- Hub-side half of a folding joint in a drone's arm. Datum: arm axis z = 0; the halves meet at x = 0, and this one lies at negative x.
- Arm tube: 40 mm carbon, ending at x -19, with 2.7 mm cross holes at x -62 and -25. It must be replaceable.
- The other half swings 125 degrees down about x -7.5, z -23, on a 6 x 30 mm shoulder screw with a 10 mm head, relieved for 2 mm under it. Its tongue is 20 mm wide over bronze flanges, with a 6.5 mm end radius.
- A latch lever turns on a 5 mm pin at x -5, z 31.5; 14.8 mm is free between its cheeks. It pulls outward with up to 760 N.
- Rotor thrust bends the joint upward with 130 N m, pulling the pivot with 3.3 kN.
- Leads need a 30 mm bore.
- Outdoors; 900 a year.

Pivot, lever pin and tube bore must agree closely, so I mill one piece from aluminium 6061-T6 and anodise it against wear.

The sleeve is 76 mm long and 44 mm across, and holds 57 mm of tube. A 1.5 mm slit underneath lets two M3 screws draw it shut. M2.5 screws in the tube's cross holes stop turning and pulling out. Ahead of the tube a 36 mm bore passes the leads.

Two ears, 20.06 mm apart, take the pivot. The screw's ground shoulder bears on about 4 mm of each, so half the pull makes 1650 / (6 x 4) = 69 MPa. Behind them the keel widens from 16 to 28 mm to take the pull, and the gap's corners have 3 mm radii, because the load comes with every flight.

The top lug is 14.4 mm wide, leaving the lever 0.4 mm of side play. A threaded hole along the lug takes a set screw that keeps the pin from turning.

The model, in build123d:

```python
"""Fixed sleeve."""

import math
from build123d import *

M3 = 3
M3_CLEAR = 3.2
M3_SEAT = 6.2
KEY_D = 2.5
CLAMP_PLAY = 0.1
LEAD_IN = 0.4
SLIT_W = 1.5
SLIT_SAW_D = 40
BLEND = 8.5
SMALL_BLEND = 3.2
TUBE_D = 40
SLEEVE_D = 44
SLEEVE_BORE = TUBE_D + CLAMP_PLAY
PINCH_W, PINCH_DEPTH, PINCH_L = 16, 30, 22
PINCH_Z, PINCH_SEAT, PINCH_SCREWS = -25.5, 7, (5.5, 16.5)
SLIT_SAW_Z = 1 - (TUBE_D + SLIT_SAW_D) / 2
KEY_SCREWS = (14, 51)  # from the sleeve's mouth
SIGHT_L, SIGHT_H = 14, 17  # a window between them
SIGHT_X = sum(KEY_SCREWS) / 2
FIXED_L = 76
FIXED_STOP, FIXED_PASSAGE = 19, 36
PIVOT = (-7.5, -23)
EAR_R, EAR_GAP_L = 7.5, 18
WEB_W, WEB_L, WEB_BLEND = 28, 22, 3  # the keel widens behind the ears and takes the pivot's pull; its step and the gap's corners are round
TONGUE_W = 18
BUSH_FLANGE = 1
FORK_PLAY = 0.06
EAR_GAP = TONGUE_W + 2 * BUSH_FLANGE + FORK_PLAY
HEAD_SEAT_Y, HEAD_SEAT_D, NUT_SEAT_Y, NUT_SEAT_D = 16, 11, 15, 13
SLIT_L = 40
LUG_W, LUG_R, LUG_SHELF, LUG_FOOT = 14.4, 5, 21, 22.3
FIXED_LUG_L = 22
LEVER_PIN, LEVER_PIN_D = (-5, 31.5), 5
SLIP = 0.02
PIVOT_D = 6  # shoulder diameter, h8
BELOW = (Align.CENTER, Align.CENTER, Align.MAX)
ABOVE = (Align.CENTER, Align.CENTER, Align.MIN)
SIDES = (1, -1)


def turned(point, angle, about=(0, 0)):
    """A point of the plane, turned about the origin and then carried to another point."""
    c, s = math.cos(math.radians(angle)), math.sin(math.radians(angle))
    return about[0] + point[0] * c - point[1] * s, about[1] + point[0] * s + point[1] * c


def touching(point, centre, radius, side):
    """Where the tangent from a point touches a circle; side 1 is anticlockwise about the centre."""
    dx, dy = point[0] - centre[0], point[1] - centre[1]
    return turned((radius, 0), math.degrees(math.atan2(dy, dx) + side * math.acos(radius / math.hypot(dx, dy))), centre)


def near(vertices, *points):
    return [min(vertices, key=lambda v: math.dist((v.X, v.Y), p)) for p in points]


def facing(origin, normal):
    """A plane whose holes run into the piece, against the normal."""
    return Plane(origin=origin, z_dir=normal)


PIVOT_SEATS = [(1, HEAD_SEAT_Y, HEAD_SEAT_D), (-1, NUT_SEAT_Y, NUT_SEAT_D)]


def keyhole(diameter, width, reach, blend):
    """A disc with a rib that reaches along y, blended into it."""
    with BuildSketch() as outline:
        Circle(diameter / 2)
        with Locations((0, reach / 2)):
            Rectangle(width, abs(reach))
        root = math.copysign(math.sqrt(diameter**2 - width**2) / 2, reach)
        fillet(near(outline.vertices(), *[(s * width / 2, root) for s in SIDES]), blend)
    return outline.sketch


def tube_seat(diameter, depth):
    """What a bore with a lead-in takes away below z = 0."""
    r = diameter / 2
    with BuildPart() as seat:
        with BuildSketch(Plane.XZ):
            Polygon((0, 0), (0, -depth), (r, -depth), (r, -LEAD_IN), (r + LEAD_IN, 0), align=None)
        revolve(axis=Axis.Z)
    return seat.part


def pinch_hole(seat):
    """What an M3 pinch screw takes away: seat and clearance above the slit at z = 0, thread below it."""
    far = 3 * seat
    with BuildPart() as hole:
        with BuildSketch(Plane.XZ):
            Polygon((0, far), (0, -far), (M3 / 2, -far), (M3 / 2, 0), (M3_CLEAR / 2, 0), (M3_CLEAR / 2, seat), (M3_SEAT / 2, seat), (M3_SEAT / 2, far), align=None)
        revolve(axis=Axis.Z)
    return hole.part


def sleeve_slit(start, end):
    """The sawn slit under a sleeve, between two places of the saw's centre."""
    with BuildPart() as slit:
        with BuildSketch(Plane.XZ), Locations(((start + end) / 2, SLIT_SAW_Z)):
            SlotCenterToCenter(abs(end - start), SLIT_SAW_D)
        extrude(amount=SLIT_W / 2, both=True)
    return slit.part


def lug_outline(pin, left, right):
    """The side of a lug on top of a sleeve: round about its pin, with straight flanks down to two feet."""
    with BuildSketch() as outline:
        with BuildLine():
            a, b = touching(left, pin, LUG_R, -1), touching(right, pin, LUG_R, 1)
            Polyline(a, left, (left[0], 0), (right[0], 0), right, b)
            ThreePointArc(b, (pin[0], pin[1] + LUG_R), a)
        make_face()
    return outline.sketch


def top_lug(pin, start, end):
    section = keyhole(SLEEVE_D, LUG_W, pin[1] + 2 * LUG_R, BLEND)
    side = lug_outline(pin, (start, LUG_FOOT), (end, LUG_FOOT))
    with BuildPart() as lug:
        with BuildSketch(Plane.YZ.offset(start)):
            add(section)
        extrude(amount=end - start)
        with BuildSketch(Plane.XZ):
            add(side)
        extrude(amount=SLEEVE_D, both=True, mode=Mode.INTERSECT)
        with Locations(*[((start + end) / 2, s * (LUG_W + SLEEVE_D) / 2, LUG_SHELF) for s in SIDES]):
            Box(2 * (end - start), SLEEVE_D, SLEEVE_D, align=ABOVE, mode=Mode.SUBTRACT)  # flat flanks for the lever's cheeks
    return lug.part


def web_section():
    return keyhole(SLEEVE_D, WEB_W, -PINCH_DEPTH, BLEND)


def ear_web():
    """The wide end of the fixed sleeve's keel, with its step blended into the sleeve."""
    narrow, wide = keyhole(SLEEVE_D, PINCH_W, -SLEEVE_D, BLEND), web_section()
    with BuildPart() as web:
        Box(WEB_L, 2 * SLEEVE_D, 2 * SLEEVE_D, align=(Align.MAX, Align.CENTER, Align.CENTER))
        with BuildSketch(Plane.YZ):
            add(narrow)
        extrude(amount=-FIXED_L)
        step = web.edges().filter_by_position(Axis.X, -WEB_L - 1, -WEB_L + 1)
        fillet([edge for edge in step if edge.center().length < SLEEVE_D], WEB_BLEND)
        with BuildSketch(Plane.YZ):
            add(wide)
        extrude(amount=-WEB_L - WEB_BLEND, mode=Mode.INTERSECT)
    return web.part


section, lug, web = keyhole(SLEEVE_D, PINCH_W, -PINCH_DEPTH, BLEND), top_lug(LEVER_PIN, -FIXED_LUG_L, 0), ear_web()
seat, pinch, slit = tube_seat(SLEEVE_BORE, FIXED_L - FIXED_STOP), pinch_hole(PINCH_SEAT), sleeve_slit(-FIXED_L, SLIT_L - FIXED_L)
with BuildPart() as sleeve:
    with BuildSketch(Plane.YZ):
        add(section)
    extrude(amount=-FIXED_L)
    add(web)
    Box(2 * EAR_R, SLEEVE_D, EAR_R - PIVOT[1], align=(Align.MAX, Align.CENTER, Align.MAX))
    with BuildSketch(Plane.XZ) as keel:
        with Locations((PINCH_L - FIXED_L, PIVOT[1])):
            Rectangle(FIXED_L, PINCH_DEPTH, align=(Align.MIN, Align.MAX))
        with Locations(PIVOT):
            Circle(EAR_R, mode=Mode.SUBTRACT)
        fillet(near(keel.vertices(), (PINCH_L - FIXED_L, PIVOT[1]), (PIVOT[0] - EAR_R, PIVOT[1])), SMALL_BLEND)
    extrude(amount=SLEEVE_D, both=True, mode=Mode.SUBTRACT)
    add(lug)
    with Locations(facing((-FIXED_L, 0, 0), (-1, 0, 0))):
        add(seat, mode=Mode.SUBTRACT)
        Hole(FIXED_PASSAGE / 2)
    with BuildSketch():
        RectangleRounded(2 * EAR_GAP_L, EAR_GAP, WEB_BLEND)
    extrude(amount=-SLEEVE_D, mode=Mode.SUBTRACT)
    with BuildSketch(Plane.XY.offset(PIVOT[1])):
        Trapezoid(EAR_GAP + 2 * LEAD_IN, LEAD_IN, 45, rotation=90, align=(Align.CENTER, Align.MIN))  # leads the bushes' flanges between the ears
    extrude(amount=2 * EAR_R, both=True, mode=Mode.SUBTRACT)
    with BuildSketch(Plane.XZ):
        with Locations(PIVOT):
            Circle((PIVOT_D + SLIP) / 2)
        with Locations(LEVER_PIN):
            Circle((LEVER_PIN_D + SLIP) / 2)
        with Locations(*[(x - FIXED_L, 0) for x in KEY_SCREWS]):
            Circle(KEY_D / 2)
        with Locations((SIGHT_X - FIXED_L, 0)):
            RectangleRounded(SIGHT_L, SIGHT_H, SMALL_BLEND)
    extrude(amount=SLEEVE_D, both=True, mode=Mode.SUBTRACT)
    for s, y, d in PIVOT_SEATS:
        with Locations(facing((PIVOT[0], s * y, PIVOT[1]), (0, s, 0))):
            Cylinder(d / 2, SLEEVE_D, align=ABOVE, mode=Mode.SUBTRACT)
    with Locations(facing((0, 0, LEVER_PIN[1]), (1, 0, 0))):
        Cylinder(M3 / 2, FIXED_LUG_L, align=BELOW, mode=Mode.SUBTRACT)
    with Locations(*[facing((x - FIXED_L, 0, PINCH_Z), (0, 1, 0)) for x in PINCH_SCREWS]):
        add(pinch, mode=Mode.SUBTRACT)
    add(slit, mode=Mode.SUBTRACT)

result = sleeve.part
```
